Outline and drilling of the circuit board that feeds eight servos in a small robot. It stands upright; datum is the middle of its four mounting screws.

- M3 standoffs behind it, 4.25 mm to either side, 5 mm up and down.
- Behind it, a metal flange lies 16.7 to 18.2 mm above datum, open for 8 mm either side of the middle. Live pins must not face it within 1.9 mm.
- A battery stands 5 mm in front, up to 8 mm above datum; a deck lies 20.9 mm below.
- Eight three-pin headers at 2.54 mm pitch, four along each side, for plugs 7.8 mm wide.
- Battery socket, 5.2 mm high, opening to the robot's right: two pins 5 mm apart, and two anchors 11 mm apart, 10 mm toward its mouth.
- Fuse holder with fuse, 16 mm high: four pins, 9.92 x 3.4 mm.
- A switch reached from above.
- At most 80 mm wide; 16 A with all servos stalled; 100 a year.

Where the battery stands decides the layout. Only low parts fit behind it, so socket, fuse and switch go above its top and the servo headers below and beside them.

The board is two-layer FR4, 1.6 mm thick, etched, drilled and routed to 70 x 35 mm. Its lower edge clears the deck by 1.9 mm. The headers stand 8.7 mm apart in each column, which leaves 0.9 mm between plugs. Their top pins end more than 2 mm below the metal flange.

The upper of the battery's two pins comes level with the flange, so both stand 5 mm from the middle, in its opening. To make room for them and the switch, the top edge rises to 23 mm in a lug 27 mm wide. The socket's upper anchor, which is dead, lies in the lug too.

Holes follow the pins: 1.9 mm for the battery, 1.78 mm for the fuse, 1 mm for headers and anchors. The mounting holes are 3.2 mm.

The model, in FreeCAD:

```python
"""Controller, drawn lying on its back: x to the robot's left, y up, z forward. The origin is the middle of the four mounting screws, on the board's back."""

import FreeCAD as App
import Part
from FreeCAD import Vector

EAR_PITCH_L = 49.5
EAR_PITCH_W = 10
CRADLE_L = 58
MIDDLE_Y = (CRADLE_L - EAR_PITCH_L) / 2  # the mounting holes, to either side of the middle
BOARD_W, BOARD_T, BOARD_R = 70, 1.6, 2
BOARD_BOTTOM, BOARD_TOP = -19, 16
BOARD_MIDDLE = (BOARD_BOTTOM + BOARD_TOP) / 2
LUG_LEFT, LUG_RIGHT, LUG_TOP = -18, 9, 23  # the top edge rises at the flange's opening, for the battery's socket and the switch
BOARD_HOLE_D = 3.2
BOARD_HOLES = [(x, y) for x in (-MIDDLE_Y, MIDDLE_Y) for y in (-EAR_PITCH_W / 2, EAR_PITCH_W / 2)]
PIN_PITCH = 2.54
PIN_HOLE_D = 1
HEADER_X, HEADER_STEP = 31, 8.7
HEADER_Y = [BOARD_MIDDLE + (k - 1.5) * HEADER_STEP for k in range(4)]
POWER_X, POWER_Y = -5, 15.7  # between the pins of the battery's socket, which lies flat with its mouth to the robot's right
XT30_PITCH = 5
XT30_HOLE_D = 1.9
ANCHOR_X = -10
ANCHOR_PITCH = 11
ANCHOR_HOLE_D = 1
FUSE_X, FUSE_Y = 6, 12.2  # right over the standoffs, with its unfused pins in the middle of the flange's opening
HOLDER_PINS = (9.92, 3.4)
HOLDER_HOLE_D = 1.78


def upright_edges(shape):
    return [e for e in shape.Edges if e.BoundBox.ZLength > BOARD_T / 2]


def holes(points, diameter):
    return [Part.makeCylinder(diameter / 2, BOARD_T + 2, Vector(x, y, -1)) for x, y in points]


board = Part.makeBox(BOARD_W, BOARD_TOP - BOARD_BOTTOM, BOARD_T, Vector(-BOARD_W / 2, BOARD_BOTTOM, 0))
board = board.makeFillet(BOARD_R, upright_edges(board))
lug = Part.makeBox(LUG_RIGHT - LUG_LEFT, LUG_TOP, BOARD_T, Vector(LUG_LEFT, 0, 0))
board = board.fuse(lug).removeSplitter()
lug_edges = [e for e in upright_edges(board) if LUG_LEFT - 1 < e.CenterOfMass.x < LUG_RIGHT + 1]
board = board.makeFillet(BOARD_R / 2, lug_edges)

cutters = holes(BOARD_HOLES, BOARD_HOLE_D)
cutters += holes(
    [(k * HEADER_X, y + j * PIN_PITCH) for k in (-1, 1) for y in HEADER_Y for j in (-1, 0, 1)],
    PIN_HOLE_D,
)
cutters += holes([(POWER_X, POWER_Y + k * XT30_PITCH / 2) for k in (-1, 1)], XT30_HOLE_D)
cutters += holes([(POWER_X + ANCHOR_X, POWER_Y + k * ANCHOR_PITCH / 2) for k in (-1, 1)], ANCHOR_HOLE_D)
cutters += holes(
    [(FUSE_X + i * HOLDER_PINS[0] / 2, FUSE_Y + j * HOLDER_PINS[1] / 2) for i in (-1, 1) for j in (-1, 1)],
    HOLDER_HOLE_D,
)
board = board.cut(cutters)

result = board
Part.show(result)
```
